- Closes a small slip clutch in a toy car's gearbox: it keeps the spring compressed for the life of the toy.
- Heights along the axle, from the outer face of the gearbox floor.
- Acetal clutch hub: shoulder at 20.2, then a 6.2 mm spigot up to 21.9. The first 1 mm of the spigot is 6.6 mm across.
- Spring: 9.2 mm outside, seated at 20.2, pushing away from the gear with 10 N, and 12 N while the clutch slips.
- The gearbox lid forms a cup round it, 11.2 mm across, with a thrust face at 22.35 that the clutch may rub on.
- Greased; never taken apart. 100,000 a year.

A snap ring or a screw would be another piece, and the wide band on the hub's spigot suits welding, so this is a plain acetal ring joined by ultrasound. Acetal melts sharply, which suits a shear joint: the spigot's wide band melts into the 6.2 mm bore as the ring goes down to the shoulder. The weld has about 20 mm² in shear, so 12 N is only 0.6 MPa.

The ring is 10.4 mm across. That covers the spring's full width with 0.6 mm to spare, and leaves 0.4 mm to the cup all round. It is 2 mm thick and ends at 22.2, 0.3 mm beyond the spigot, so the ring and not the weld's end rubs on the lid, with 0.15 mm of play.

A 0.2 mm chamfer in the bore centres it on the band before welding. It is injection moulded, with the bore formed by a core pin.

The part in OpenSCAD (millimetres):

```openscad
// Clutch collar. It is welded on the hub by ultrasound, in a shear joint, down to a shoulder that sets the spring's force.

$fn = 96;

LEAD_IN = 0.3;
CLUTCH_SPIGOT_R = 3.1;
CLUTCH_COLLAR = [20.2, 22.2];
CLUTCH_COLLAR_R = 5.2;

module turned(profile) {
    rotate_extrude()
        polygon(profile);
}

start = CLUTCH_COLLAR[0];
end = CLUTCH_COLLAR[1];

turned([
    [CLUTCH_SPIGOT_R + 0.2, start],
    [CLUTCH_COLLAR_R, start],
    [CLUTCH_COLLAR_R, end - LEAD_IN],
    [CLUTCH_COLLAR_R - LEAD_IN, end],
    [CLUTCH_SPIGOT_R, end],
    [CLUTCH_SPIGOT_R, start + 0.2]
]);
```
